Please close the service opening in the side of a robot's elbow against spray, IP54. Measure x and z from the elbow axis and depth outwards from the elbow's flat side.

The opening spans x = -138 to 161 and z = -52 to 110. Round it are seven M8 threads, at (-153, 66), (-84, 126), (58, 97), (130, -55), (35, -61), (-57, -66) and (-132, -26). An eighth, at (137, 39), is in a steel lug that stands 8 mm proud. The lug spans x = 128 to 170.5 and z = 13 to 65, and two button heads, 9.5 mm across and 2.75 mm high, hold it at (166, 20) and (166, 58). A rubber gasket, 0.8 mm when pressed, lies between.

A motor inside, centred at (94, 20), stands 11 mm out of the opening. Its end is eight-sided with a flat towards +x, 66 mm across flats and tapering to 64 at 8 mm out. Its plug lies beside it, as far as x = 27, and stands out no further. Outside, from z = 72 upwards, a plate with valves hangs 25 mm off the elbow's side, and screw heads must clear it too. There's no load but knocks and wash water. 1,500 a year.

The cover has to pass over a motor that stands 11 mm proud and still stay under a plate at 25. A dish 18 mm deep with a 4 mm roof does it: the motor clears the roof by about 4 mm, and low button heads clear the plate by nearly 2.

I cast it in A356 in sand, over a core. That gives the dish, the draft and the screw bosses in one piece, where sheet would need welded corners and loose spacers. It carries nothing, so it stays as cast, without heat treatment.

The eight bosses run the full depth, so the screws press on solid metal and can't dent the roof. At the lug the boss is cut back 7.2 mm and meets the steel directly. The rim and that seat are machined with the holes in one set-up, and a 2.5 mm chamfer breaks the outer edge.

Sideways it is tighter. A sand casting can be a millimetre out, and the holes have 0.5 mm of play. A boss as thick as the others would pass the motor by only 1 mm at the lug, so that one is 19 mm across at its end, which leaves nearly 3 mm. The wall as cast would pass the lug by 0.6 mm and one of its screw heads by 0.5 mm. Beside the lug it is therefore milled back to 3 mm at the rim, 11 mm deep from z = 8 to 70, in the same set-up. That leaves 1.8 mm, and only the play of the holes can take from it.

The eighth screw has a bonded sealing washer under its head. Its hole opens into the inside, and boss and lug meet there without a gasket, so wash water would creep in past a bare head and the cover would miss IP54. The washer lifts the head by 1 mm, to 24.2 mm off the elbow's side, but it reaches up only to z = 46, 26 mm short of the plate.

CAD program (CadQuery, mm):

```python
"""Side cover. x is as in the brief and y is the brief's z; z points outwards from the rim, which lies 0.8 mm off the elbow's side, on the gasket."""

import math
import cadquery as cq

GASKET_GAP = 0.8
ELBOW_BELLY = [(-143, -30, 60), (-110, -73, 45), (-48, -78, 200), (174, -62, 9), (177, 93, 9)]
OUTLINE = [(-166, 72, 14), *ELBOW_BELLY, (99, 93, 30), (66, 108, 30), (16, 112, 80), (-87, 140, 16)]
DEPTH = 18
WALL = 4
SIDE_SCREWS = [(-153, 66), (-84, 126), (58, 97), (130, -55), (35, -61), (-57, -66), (-132, -26)]
LUG_T = 8
LUG_SCREW = (137, 39)  # its hole opens into the inside, so a bonded sealing washer goes under the head
LUG_RELIEF = [(155, 4), (172.2, 4, 8), (173.6, 74, 8), (155, 74)]  # leaves 3 mm of wall at the rim, beside the lug and its screw heads


def rounded(corners, inset=0):
    """Start, middle and end of the arc at each corner (u, v, radius) of a polygon, drawn inset further in."""
    pts = [cq.Vector(c[0], c[1]) for c in corners]
    arcs = []
    for k, corner in enumerate(corners):
        a, b = (pts[k] - pts[k - 1]).normalized(), (pts[(k + 1) % len(pts)] - pts[k]).normalized()
        na, nb = cq.Vector(-a.y, a.x), cq.Vector(-b.y, b.x)
        tip, bend = pts[k] + (na + nb) * (inset / (1 + na.dot(nb))), math.atan2(a.cross(b).z, a.dot(b))
        if len(corner) < 3:
            arcs.append([tip])
            continue
        r = corner[2] - inset * math.copysign(1, bend)
        reach = r * math.tan(abs(bend) / 2)
        arcs.append([tip - a * reach, tip + (b - a).normalized() * (r / math.cos(bend / 2) - r), tip + b * reach])
    return [[(p.x, p.y) for p in arc] for arc in arcs]


def sketch(level, corners, inset=0):
    arcs = rounded(corners, inset)
    outline = cq.Workplane("XY", origin=(0, 0, level)).moveTo(*arcs[-1][-1])
    for arc in arcs:
        outline = outline.lineTo(*arc[0])
        if len(arc) == 3:
            outline = outline.threePointArc(arc[1], arc[2])
    return outline.close()


def drafted(corners, levels):
    """An outline lofted through (level, inset)."""
    wires = [sketch(level, corners, inset).val() for level, inset in levels]
    return cq.Workplane(obj=cq.Solid.makeLoft(wires, True))


def side_cover_core():
    floor = DEPTH - WALL
    core = drafted(OUTLINE, [(-2, WALL), (floor, WALL + 0.6)]).faces(">Z").edges().fillet(2)
    for screw in SIDE_SCREWS + [LUG_SCREW]:
        r = 9 if screw == LUG_SCREW else 11  # the boss at the lug has to pass the motor
        core = core.cut(cq.Workplane(obj=cq.Solid.makeCone(r, r + 1, floor + 3, cq.Vector(*screw, -2))))
    return core


def side_cover_form():
    return drafted(OUTLINE, [(-2, 0), (DEPTH, 0.5)]).faces(">Z").edges().chamfer(2.5)


# Faces, seats and holes, in their order.
rim = cq.Workplane("XY", origin=(5, 30, 0)).rect(450, 320).extrude(-10)
relief = sketch(-1, LUG_RELIEF).extrude(12)
seat = cq.Workplane("XY", origin=(*LUG_SCREW, -1)).circle(28 / 2).extrude(LUG_T - GASKET_GAP + 1)
holes = (
    cq.Workplane("XY", origin=(0, 0, -0.5))
    .pushPoints(SIDE_SCREWS + [LUG_SCREW])
    .circle(9 / 2)
    .extrude(DEPTH + 1)
)

result = side_cover_form().cut(side_cover_core()).cut(rim).cut(relief).cut(seat).cut(holes)
```
